A small vacuum pump buzzes in its plastic box and must be held there without metal or hard plastic touching its motor. The motor can is 24.4 mm across and 31 mm long and may reach 75 °C, so much of it should stay open to the air. It is gripped at two places 24 mm apart by pairs of ribs, 3.8 mm between centres and up to 1.3 mm thick, which close to a round seat of 26.4 mm diameter. The pump weighs 58 g; 6,000 of these holders are needed a year, two to a box.

The seat leaves 1 mm all round the can. A soft strip 1.5 mm thick fills it squeezed by a third, which holds the pump and takes up the tolerance of can and ribs.

The material is microcellular polyurethane foam, good for 90 °C. It is self-adhesive, so it stays on the can while the pump is lowered in. The ribs cover 3.8 + 1.3 = 5.1 mm, and a 6 mm wide strip carries both. Two strips then leave 31 - 12 = 19 mm of the can bare for cooling.

The strip goes 350° round. The gap of about 2 mm keeps its ends from overlapping into a lump. A plain rectangle needs only a steel-rule die and is rolled onto the motor by hand.

The part in CadQuery (millimetres):

```python
"""Foam wrap."""

import cadquery as cq

MOTOR_D = 24.4
FOAM_T = 1.5
FOAM_W = 6
FOAM_WRAP = 350

r = MOTOR_D / 2
wrap = (
    cq.Workplane("XZ")
    .moveTo(r + FOAM_T / 2, 0)
    .rect(FOAM_T, FOAM_W)
    .revolve(FOAM_WRAP, (0, 0, 0), (0, 1, 0))
)

result = wrap
```
